This is the lower half of the case that holds a classroom robot's battery and main board above its metal deck, 50,000 a year. Heights count from the case's seam and y rearward from the wheel axle: the cover is 86 mm wide from y = −76 to 29 with corner radii of 8 mm in front and 3 mm behind, the 1.6 mm board is centred on the seam, 2 × 10 mm thread-forming screws close the case at (±16, −60) and (±24, 22), and M4 × 25 screws pass down at (±35, −68.5) and (±35, 11.5) into the deck 12.9 mm below, with cables running between. A separate controller sits 9 mm above the seam and must go on and come off by hand; this part holds it by the outer edges, at x = ±30.3, y = −1, of two holes in its 1.4 mm floor, through 4.2 × 6 mm slots in board and cover at x = ±29.4.

Holding the controller asks for a spring, so I mould two hooks into the floor and choose PC, which bends without cracking. Each hook is 1.6 mm thick at its root and bends 0.6 mm over 13.6 mm. That strains it by 1.5 × 1.6 × 0.6 / 13.6² = 0.8%. The barbs lead in at 30° and let go at 45°, so no tool is needed.

A window in the floor under each barb lets the mould form it without a slide.

The tray is 4.4 mm deep with 1.8 mm walls. Four legs carry it 8.5 mm above the deck, which is the room for the cables. They are hollow, 13 mm square, with two gussets each against sideways knocks.

A 7.3 mm column inside each leg runs from the foot to the board. It takes the M4 screw's clamping force, so the floor does not bend. Plain 5 mm posts support the board at the case screws.

The model, in build123d:

```python
"""Shield base."""

import math
from build123d import *

DRAFT, FINE_DRAFT = 1, 0.6
SHUT_OFF = 3  # the lean of a window's sides, where one half of the mould shuts on the other
ADD, CUT, KEEP = Mode.ADD, Mode.SUBTRACT, Mode.INTERSECT
SIDES = (1, -1)
DECK_Z = 18.5
SHIELD_Z, SHIELD_HALF, SHIELD_FRONT, SHIELD_REAR, SHIELD_WALL = 31.4, 43, -76, 29, 1.8
SHIELD_FRONT_R = 8
SHIELD_REAR_R = 3
SHIELD_BOARD = 1.6
SHIELD_BOTTOM = -4.4
DOCK_FLOOR = 9
LEGS = [(s * 35, y) for y in (-68.5, 11.5) for s in SIDES]
LEG_SIDE = 13
SHIELD_SCREWS = [(s * x, y) for x, y in ((16, -60), (24, 22)) for s in SIDES]
FRONT_RIB_X, SIDE_RIB_Y, TRIM_RIB = 29, -49, (2.2, 0.5)  # width, height
CONTROLLER_Y = 11.5
SMALL_WALL = 1.4
DOCK_FLOAT = 0.3
HOOK_X, HOOK_Y, HOOK_THICK, HOOK_WIDTH, HOOK_BARB = 30, -12.5, 1.6, 5, 0.6
TAP_CLEAR = 2.3


def lean(height, draft=DRAFT):
    return abs(height) * math.tan(math.radians(draft))


def profile(corners):
    """A closed outline through (x, y) or (x, y, radius)."""
    with BuildSketch(mode=Mode.PRIVATE) as sketch:
        points = [c[:2] for c in corners]
        turning = sum(a[0] * b[1] - a[1] * b[0] for a, b in zip(points, points[1:] + points[:1]))
        Polygon(*(points if turning > 0 else points[::-1]), align=None)
        for x, y, radius in (c for c in corners if len(c) > 2 and c[2]):
            fillet(sketch.vertices().sort_by_distance((x, y, 0))[0], radius)
    return sketch.sketch


def oblong(x0, x1, y0, y1, radius=0):
    return profile([(x0, y0, radius), (x1, y0, radius), (x1, y1, radius), (x0, y1, radius)])


def patch(at, width, length, radius=0):
    return oblong(at[0] - width / 2, at[0] + width / 2, at[1] - length / 2, at[1] + length / 2, radius)


def pad(sketch, z0, z1, draft=0, mode=ADD, on=Plane.XY):
    """The sketch, laid at z0 and extruded to z1; it narrows on the way by the draft."""
    body = extrude(sketch, abs(z1 - z0), dir=(0, 0, 1), mode=Mode.PRIVATE)
    if draft:
        body = body.solid().draft([f for f in body.solid().faces() if abs(f.normal_at().Z) < 0.5], Plane.XY, draft)
    add(on.offset(z0) * (body if z1 > z0 else body.mirror(Plane.XY)), mode=mode)


def posts(points, diameter, z0, z1, draft=0, mode=ADD, on=Plane.XY):
    """Round bosses or holes of that diameter at z0, which narrow toward z1 by the draft."""
    radii = (diameter / 2, diameter / 2 - lean(z1 - z0, draft))[::1 if z1 > z0 else -1]
    with Locations(*[on * Pos(x, y, (z0 + z1) / 2) for x, y in points]):
        if draft:
            Cone(*radii, abs(z1 - z0), mode=mode)
        else:
            Cylinder(diameter / 2, abs(z1 - z0), mode=mode)


ALONG_Y = Plane((0, 0, 0), x_dir=(1, 0, 0), z_dir=(0, -1, 0))  # sketches in (x, z); offsets run forward


def both_sides(edge):
    return edge + [(-x, *rest) for x, *rest in reversed(edge)]


SHIELD_FACE = SHIELD_BOARD / 2
HOOK_CATCH_Z = DOCK_FLOOR + SMALL_WALL


def shield_edge(inset=0):
    return both_sides([(SHIELD_HALF - inset, SHIELD_FRONT + inset, SHIELD_FRONT_R - inset), (SHIELD_HALF - inset, SHIELD_REAR - inset, SHIELD_REAR_R - inset)])


def trim_ribs(places, height):
    """Low ribs on the outside of a wall, from the seam down to that height."""
    for centre, turn in places:
        pad(Pos(*centre) * Rot(0, 0, turn) * patch((0, 0), TRIM_RIB[0], 2 * TRIM_RIB[1] + 0.2, 0.3), 0, height, DRAFT)


FRONT_RIBS = [((s * FRONT_RIB_X, SHIELD_FRONT + 0.1), 0) for s in SIDES]
SIDE_RIBS = [((s * (SHIELD_HALF - 0.1), SIDE_RIB_Y), 90) for s in SIDES]
LEG_FOOT = DECK_Z - SHIELD_Z
HOOK_CREST = (HOOK_X + DOCK_FLOAT + HOOK_BARB, HOOK_CATCH_Z + HOOK_BARB)


def hook_face(z):
    """The x of a hook's outer face, which leans outward as it rises to the barb."""
    return HOOK_X - lean(HOOK_CATCH_Z - DOCK_FLOAT - z, SHUT_OFF)


def hook_window(s):
    """The opening in the floor under a hook's barb; drawn on upward at the shut-off's lean, it still takes in the barb."""
    flare, y = lean(HOOK_CREST[1] - SHIELD_BOTTOM, SHUT_OFF), CONTROLLER_Y + HOOK_Y
    return oblong(s * hook_face(SHIELD_BOTTOM), s * (HOOK_CREST[0] + 0.4 + flare), y - HOOK_WIDTH / 2 - flare, y + HOOK_WIDTH / 2 + flare)


def hook(s, floor):
    """It leads in at 30 degrees and lets go at 45, so that the controller goes on and comes off by hand."""
    (x, z), tip = HOOK_CREST, HOOK_CREST[1] + 2.2
    edge = [(hook_face(floor), floor), (HOOK_X, HOOK_CATCH_Z - DOCK_FLOAT), (x, z), (x, z + 0.3), (HOOK_X - 0.2, tip), (HOOK_X - HOOK_THICK + 0.3, tip), (hook_face(floor) - HOOK_THICK, floor)]
    with BuildPart(mode=Mode.PRIVATE) as arm:
        pad(profile([(s * x, z) for x, z in edge]), -50, 50, on=ALONG_Y)
        pad(patch((s * HOOK_X, CONTROLLER_Y + HOOK_Y), 10, HOOK_WIDTH), floor, tip, FINE_DRAFT, KEEP)
    return arm.part


floor = SHIELD_BOTTOM + SHIELD_WALL
with BuildPart() as base:
    pad(profile(shield_edge()), 0, SHIELD_BOTTOM, DRAFT)
    chamfer(base.edges().group_by(Axis.Z)[0], 0.3)
    trim_ribs(FRONT_RIBS + SIDE_RIBS, SHIELD_BOTTOM + 0.5)
    pad(profile(shield_edge(SHIELD_WALL)), 0, floor, DRAFT, CUT)
    for s in SIDES:
        pad(hook_window(s), SHIELD_BOTTOM, floor, SHUT_OFF, CUT)
        add(hook(s, floor))
    for x, y in LEGS:
        s, t = math.copysign(1, x), 1 if y < 0 else -1
        pad(patch((x, y), LEG_SIDE, LEG_SIDE, 5), SHIELD_BOTTOM, LEG_FOOT, DRAFT)
        for along, across in (((-s, 0), (0, -t)), ((0, t), (s, 0))):  # two gussets, set in slightly from the leg's outer sides
            outlines = [profile([(x + along[0] * u + across[0] * v, y + along[1] * u + across[1] * v)
                                 for u, v in ((1, 6 - thick), (reach, 6 - thick), (reach, edge), (1, edge))]) for reach, thick, edge in ((10.5, 1.6, 6), (6.5, 1.5, 5.9))]
            loft([Plane.XY.offset(z) * outline for z, outline in zip((SHIELD_BOTTOM, LEG_FOOT + 1.5), outlines)], ruled=True)
        pad(patch((x, y), LEG_SIDE - 2.8, LEG_SIDE - 2.8, 3.6), floor, LEG_FOOT + 1.6, DRAFT, CUT)
    posts(LEGS, 7.3, LEG_FOOT + 1, -SHIELD_FACE, FINE_DRAFT)
    posts(LEGS, 4.5, 0, LEG_FOOT, FINE_DRAFT, CUT)
    posts(SHIELD_SCREWS, 5, floor, -SHIELD_FACE)
    posts(SHIELD_SCREWS, TAP_CLEAR, SHIELD_BOTTOM, 0, mode=CUT)

result = base.part
```
